We need the bottom plate of a small desktop robot arm, 1,500 a year. It closes the base from below and carries the arm on a table or bench.

Datum: the arm's turning axis, x forward, and the plate's top face.
- Bench threads M4 at x = -68 and 58, y = ±55; screws go in from above.
- Four posts with M4 threads end on the top face at (-36, ±46), (36, -46) and (52, -14).
- A plastic shell stands on the top face: 130 x 112 mm outside, centred on x = -5, corner radius 22, wall up to 2.8 mm.
- The shell's rear skirt has two lugs, 2 mm thick, for M3 screws at (-14, ±48).
- Bought rubber pads, 12 mm across and 1.5 mm thick, go underneath.

The stretched arm tilts the plate with 3.3 N m; for this load the plate is screwed to the bench. Arm and load weigh about 3 kg. Limits: 160 x 145 mm, 8 mm thick, 200 g. It comes off for service. Classroom use, visible edge.

The bench threads set the size: 144 x 128 mm leaves 9 mm from each hole to the edges. I mill it from 6 mm aluminium plate and anodise it black, since the rim shows. Milled square, the rim's upper and lower edges would be sharp, which is wrong for a classroom, so both have a 0.5 mm chamfer all round.

A solid plate weighs about 300 g. A pocket 4.5 mm deep takes out some 124 g and leaves a 1.5 mm web. Its outline steps round the posts and lugs, so every screw sits in full thickness, and it stays inside the shell's wall, which stands on an unbroken border. Its corners have a 4.2 mm radius for an 8 mm cutter.

The post screws are countersunk from below, so the plate can go on last and come off first. The bench holes are counterbored 3 mm from above. Their four screws must be in for the full load: on the pads alone, 29 N at 62 mm from the axis resists only 1.8 N m of the 3.3, and the arm would tip over. Eight pad recesses, 1 mm deep, lie under the thick rim and leave the pads 0.5 mm proud. The two lug holes are tapped M3.

CAD program (CadQuery, mm):

```python
"""Foot plate. z = 0 is the table under the pads; the top face, the brief's datum, is at z = 6.5."""

import cadquery as cq


def both(x, y):
    return [(x, y), (x, -y)]


CLEAR = {2: 2.4, 2.5: 2.9, 3: 3.4, 4: 4.5}
SUNK_HEAD = {2.5: 5.6, 3: 6.72, 4: 8.96}
BASE_X = -5
FOOT_L, FOOT_W, FOOT_R, FOOT_LOW, FOOT_TOP = 144, 128, 9, 0.5, 6.5
PAD_D, PAD_H, PADS = 12, 1.5, [(BASE_X + side * x, y) for side in (-1, 1) for x, y in both(64, 42) + both(50, 56)]
FOOT_POCKET = [(-64, -39), (-55, -39), (-55, -48), (-43, -48), (-43, -39), (-5, -39), (-5, -51), (29, -51), (29, -39), (54, -39), (54, -22), (45, -22), (45, -6), (55, -6), (55, 35), (41, 35), (41, 51), (-5, 51), (-5, 39), (-43, 39), (-43, 48), (-55, 48), (-55, 39), (-64, 39)]
FOOT_WEB, CORNER = 1.5, 4.2
SKIRT_SCREWS = both(-14, 48)
POSTS = both(-36, 46) + [(36, -46), (52, -14)]

top = cq.Workplane("XY", origin=(0, 0, FOOT_TOP))
# looking up at the plate: x stays, y is reversed
below = cq.Workplane(cq.Plane(origin=(0, 0, FOOT_LOW), xDir=(1, 0, 0), normal=(0, 0, -1)))

p = (
    cq.Workplane("XY", origin=(BASE_X, 0, FOOT_LOW))
    .box(FOOT_L, FOOT_W, FOOT_TOP - FOOT_LOW, centered=(True, True, False))
    .edges("|Z")
    .fillet(FOOT_R)
    # the rim is in reach of hands: no sharp edge below or above
    .faces("<Z or >Z")
    .edges()
    .chamfer(0.5)
)

corners = [(BASE_X + x * (FOOT_L / 2 - FOOT_R), y * (FOOT_W / 2 - FOOT_R)) for x in (-1, 1) for y in (-1, 1)]
p = p.copyWorkplane(top).pushPoints(corners).cboreHole(CLEAR[4], 8, 3)

# a pocket that saves weight
pocket = (
    cq.Workplane("XY", origin=(0, 0, FOOT_LOW + FOOT_WEB))
    .polyline(FOOT_POCKET)
    .close()
    .extrude(FOOT_TOP - FOOT_LOW - FOOT_WEB)
    .edges("|Z")
    .fillet(CORNER)
)
p = p.cut(pocket)

p = p.copyWorkplane(below).pushPoints([(x, -y) for x, y in PADS]).circle((PAD_D + 1) / 2).cutBlind(FOOT_LOW - PAD_H)

# countersunk from below: the plate goes on last, and comes off for service
p = p.copyWorkplane(below).pushPoints([(x, -y) for x, y in POSTS]).cskHole(CLEAR[4], SUNK_HEAD[4], 90)

p = p.copyWorkplane(top).pushPoints(SKIRT_SCREWS).hole(3)

result = p
```
